Requirements for the disc that carries two brake linings and turns with a servo motor's shaft:

- Linings: rings 82 × 60 × 1 mm, one bonded to each face. The finished stack is 5 mm thick.
- Each lining may wear by 0.5 mm before anything else touches the steel plates on either side.
- Hub on the shaft: external involute spline, module 1.5, 32 teeth, 20°, each tooth 0.25 mm thinner than standard to give play; 51 mm over the tips, 44.25 mm at the roots. The disc must slide freely on it, and find it blind during assembly.
- Fixed spacers stand round the disc and leave a circle of 84 mm.
- Torque: up to 20 N m held; the disc spins free at up to 4,500 rpm.
- Dry, with lining dust.

The motor is built 4,000 times a year, with one disc in each.

The disc adds to the rotor's inertia and slides on its spline at each release, so I want it light, with hard tooth faces. It is 6061-T6, turned from bar, broached and hard-anodised.

The web under the linings is 3 mm thick, which with two 1 mm linings makes 5 mm. Inside them the hub is 4 mm thick, so it lies 0.5 mm below each new lining; that is the wear allowance. The step between web and hub, 59.8 mm across, centres the 60 mm linings while they are bonded.

The outside is 82 mm, 1 mm clear of the spacers. The internal spline runs from 44.85 to 51.6 mm, which leaves about 0.3 mm at the hub's roots and tips. At 20 N m the 32 teeth share 833 N, or 26 N each. The chamfer on both sides of the bore, 0.9 mm on the finished teeth, only breaks their tips: it ends at 46.65 mm, while the hub's teeth reach 51 mm, so it can't bring the two splines into line. To find the hub blind, the disc must be centred with a splined mandrel while the brake is put together, and the shaft then turned slowly under a light push until the teeth drop in.

The model, in CadQuery:

```python
"""Friction disc."""

import math
import cadquery as cq

DISC_T = 5
DISC_D = 82
LINING_BORE, LINING_T, LINING_PLAY, LINING_WEAR = 60, 1, 0.2, 0.5
SPLINE_MODULE = 1.5
SPLINE_TEETH = 32
SPLINE_ROOT = 1.05
SPLINE_LEAD_IN = 1


def polar(radius, angle):
    return radius * math.cos(math.radians(angle)), radius * math.sin(math.radians(angle))


def gear_outline(module, teeth, thinner, tip=1, root=1.25):
    """An involute wheel of 20 degrees, with a tooth on X; thinner is the backlash taken off each tooth."""
    pitch_r = module * teeth / 2
    base_r, tip_r, root_r = pitch_r * math.cos(math.radians(20)), pitch_r + tip * module, pitch_r - root * module
    involute = lambda r: math.degrees(math.tan(a := math.acos(base_r / r)) - a)
    half = lambda r: 90 / teeth - math.degrees(thinner / 2 / pitch_r) + involute(pitch_r) - involute(r)
    foot_r = max(base_r, root_r + 0.25 * module)
    flank = [(foot_r + (tip_r - foot_r) * k / 4, half(foot_r + (tip_r - foot_r) * k / 4)) for k in range(5)]
    heel = min(half(foot_r) + math.degrees(0.22 * module / root_r), 176 / teeth)
    edges = []
    for k in range(teeth):
        at = lambda r, a: cq.Vector(*polar(r, 360 / teeth * k + a))
        sides, feet = [], []
        for way in (-1, 1):
            side = cq.Edge.makeSpline([at(r, way * a) for r, a in flank])
            sides.append(side)
            feet.append(cq.Edge.makeTangentArc(at(foot_r, way * half(foot_r)), side.tangentAt(0) * -1, at(root_r, way * heel)))
        top = cq.Edge.makeThreePointArc(at(tip_r, -half(tip_r)), at(tip_r, 0), at(tip_r, half(tip_r)))
        gap = cq.Edge.makeThreePointArc(at(root_r, heel), at(root_r, 180 / teeth), at(root_r, 360 / teeth - heel))
        edges += [feet[0], sides[0], top, sides[1], feet[1], gap]
    return cq.Wire.assembleEdges(edges)


def disc_corners():
    """One side of the friction disc's blank, from its bore to its rim; z = 0 is its middle. The step centres the lining."""
    bore, pilot, hub, web = SPLINE_MODULE * (SPLINE_TEETH - 2 * SPLINE_ROOT) - 0.2, LINING_BORE - LINING_PLAY, DISC_T / 2 - LINING_WEAR, DISC_T / 2 - LINING_T
    return [
        (bore / 2, hub - SPLINE_LEAD_IN),
        (bore / 2 + SPLINE_LEAD_IN, hub),
        (pilot / 2, hub),
        (pilot / 2, web),
        (DISC_D / 2, web),
    ]


disc_spline = (
    cq.Workplane("XY")
    .add(gear_outline(SPLINE_MODULE, SPLINE_TEETH, 0, 1.2, SPLINE_ROOT))
    .toPending()
    .extrude(DISC_T, both=True)
)

disc = (
    cq.Workplane("XZ")
    .polyline(disc_corners() + [(r, -z) for r, z in disc_corners()[::-1]])
    .close()
    .revolve(360, (0, 0, 0), (0, 1, 0))
    .cut(disc_spline)
)

result = disc
```
